In a robot joint's brake, a spring presses a stack of friction discs down the rotor shaft with 180 N. Something has to support the bottom of that stack and pass the force to the rear bearing's inner ring. That is your part.

Take the motor cover's top face as zero. The shaft is 25 mm across. The bearing's inner ring, 28.8 mm across, has its upper face at −1. The cover's hole above it is 30.8 mm, and the cover stands still while your part turns at 3,030 rpm. The lowest disc is 40 mm across, with its underside at +3.29. The friction lining on that disc runs from 25.3 to 35 mm in diameter. Screw heads on the cover begin 35.7 mm from the axis.

The disc has its own key on the shaft, so your part need not carry torque. It is dry and warm in there. Quantity: 2,400 a year.

A stepped ring does this: a narrow neck through the cover's hole and a wide flange under the disc. It is turned from 6061-T6 bar. The load is small and there is no sliding, so it needs neither steel nor a coating.

The neck is 28.4 mm across, so it touches only the bearing's inner ring and clears the fixed cover by 1.2 mm all round. Under 180 N its wall sees 180 / 139 mm² = 1.3 MPa.

The flange is 40 mm across, like the disc, and 2 mm thick. The lining reaches only 3.3 mm beyond the neck, so the flange hardly bends. Its underside runs 1.3 mm above the cover.

The bore is 25.1 mm and slides on by hand. With no torque to carry, it stays a plain round hole.

The part in CadQuery (millimetres):

```python
"""Large clutch hub."""

import cadquery as cq

EDGE = 0.3
BOND = 0.1  # on the diameter; here it is only play to slide on by hand, with no adhesive

LIP = 1  # the lip over the rear bearing
STAR_Z = 5
LINING = 0.8
CLUTCH_WASHER = 0.91
HUB_TOP = STAR_Z - LINING - CLUTCH_WASHER

journal, inner_ring_d = 25, 28.8
clutch_d = 40

bore, neck, bottom = (journal + BOND) / 2, inner_ring_d / 2 - 0.2, -LIP

result = (
    cq.Workplane("XY", origin=(0, 0, HUB_TOP - 2))
    .circle(clutch_d / 2)
    .extrude(2)
    .edges("%CIRCLE")
    .chamfer(EDGE)
    .faces("<Z")
    .workplane()
    .circle(neck)
    .extrude(HUB_TOP - 2 - bottom)
    .faces(">Z")
    .workplane()
    .hole(2 * bore)
    .edges("%CIRCLE")
    .edges(cq.selectors.RadiusNthSelector(0))
    .chamfer(EDGE)
)
```
